Customers bolt their grippers to this part, so its front must follow ISO 9409-1-100: pilots of 125 mm outside and 63 mm inside, M8 threads and two 8 mm dowel holes on a 100 mm circle. Annual need is 1,500.

Behind it is the last reducer's output, 96 mm across. Take that face as zero; the tool face is at 20 mm. The output has a 34 mm spigot 6 mm high, twelve M6 threads 14.5 mm deep on a 49 mm circle (first at 15°), and slots for two 8 mm dowels at 39 mm radius, at 195° and 345° seen from the tool. The tool's dowels are at 90° and 270°. The reducer's body, which doesn't turn with the output, ends 2 mm behind zero and has a zero mark at 270°.

Peak torque is 600 N m. The tool weighs 70 kg, its centre 150 mm ahead and 100 mm off the axis. Tools are changed often, in coolant spray.

Frequent tool changes wear pilots, dowel holes and threads, so I use C45 steel, turned and blackened. Paint would spoil the fits.

It is a plain disc, 125 mm across and 20 mm thick, so its whole rim serves as the outer pilot. The 63 mm recess is 6 mm deep. The twelve M6 screws sit in its floor, with their heads sunk 0.5 mm below it so that a tool's pilot can bottom. That leaves 7.5 mm of steel under the heads and 12.5 mm of screw in the reducer.

At 16 kN each, friction holds 12 x 16,000 x 0.15 x 0.0245 = 706 N m against the 600 peak. That is close, so two 8 mm dowels at 39 mm radius back it up, and they also set the angle.

Ten M8 threads go right through, 20 mm long. A tool's screws must reach in no further, or they run into the output's edge and the reducer's body. The two tool dowel holes are reamed 15 mm deep. A drilled dimple on the rim lines up with the reducer's zero mark.

The part in CadQuery (millimetres):

```python
"""Tool flange. z counts from the wrist's centre: the reducer's output face is at 155, the tool face at 175."""

import math
import cadquery as cq

HAND = 175  # wrist centre to the flange's face


def polar(r, angle):
    return r * math.cos(math.radians(angle)), r * math.sin(math.radians(angle))


def spun(profile):
    """Corners (radius, z), revolved about z."""
    return cq.Workplane("XZ").polyline(profile).close().revolve(360, (0, 0, 0), (0, 1, 0))


CLEARANCE = {6: 6.6}
HEAD = {6: 10}
POINT = 0.3  # a drill's point, over its diameter


def drilled(plane, points, d, depth):
    """Tools for blind holes that go in at a plane."""
    tool = spun([(0, -depth - POINT * d), (d / 2, -depth), (d / 2, 1), (0, 1)]).val()
    return cq.Workplane(plane).pushPoints(points).eachpoint(lambda at: tool.moved(at), True)


def reamed(plane, points, d, depth):
    """The drill goes 1 deeper than the reamer, and is 0.2 smaller."""
    drill = d - 0.2
    tool = spun([
        (0, -depth - 1 - POINT * drill),
        (drill / 2, -depth - 1),
        (drill / 2, -depth),
        (d / 2, -depth),
        (d / 2, 1),
        (0, 1),
    ]).val()
    return cq.Workplane(plane).pushPoints(points).eachpoint(lambda at: tool.moved(at), True)


J6_BODY = 125
FLANGE_X = 155
FLANGE_BORE = 34
FLANGE_RECESS, FLANGE_PILOT_DEPTH, FLANGE_CIRCLE = 63, 6, 100

bore, body, recess = FLANGE_BORE / 2, J6_BODY / 2, FLANGE_RECESS / 2
floor = HAND - FLANGE_PILOT_DEPTH
FLANGE_PROFILE = [
    (bore, FLANGE_X + 0.8), (bore + 0.8, FLANGE_X),
    (body - 0.8, FLANGE_X), (body, FLANGE_X + 0.8),
    (body, HAND - 0.8), (body - 0.8, HAND),
    (recess + 1, HAND), (recess, HAND - 1),
    (recess, floor),
    (bore + 0.8, floor), (bore, floor - 0.8),
]

looking_up = cq.Plane((0, 0, HAND), (1, 0, 0), (0, 0, 1))
looking_down = cq.Plane((0, 0, FLANGE_X), (1, 0, 0), (0, 0, -1))

flange = spun(FLANGE_PROFILE)

# M8 tapped holes and two dowel holes on the tool's circle
flange = (
    flange.copyWorkplane(cq.Workplane(looking_up))
    .pushPoints([polar(FLANGE_CIRCLE / 2, a) for a in range(0, 360, 30) if a % 180 != 90])
    .hole(8)
)
flange = flange.cut(reamed(looking_up, [polar(FLANGE_CIRCLE / 2, a) for a in (90, 270)], 8, 15))

# M6 cap screws into the reducer, with their heads sunk in the recess
flange = (
    flange.copyWorkplane(cq.Workplane("XY", origin=(0, 0, floor)))
    .pushPoints([polar(24.5, 15 + 30 * k) for k in range(12)])
    .cboreHole(CLEARANCE[6], HEAD[6] + 1, 6.5)
)

# dowels into the reducer
flange = flange.cut(reamed(looking_down, [polar(39, a) for a in (15, 165)], 8, 16 / 2))

# a drilled dimple; two of them line up across a seam when the axis is at zero
zero_mark = cq.Plane((0, -J6_BODY / 2, FLANGE_X + 4), (1, 0, 0), (0, -1, 0))
flange = flange.cut(drilled(zero_mark, [(0, 0)], 3, 1))

result = flange
```
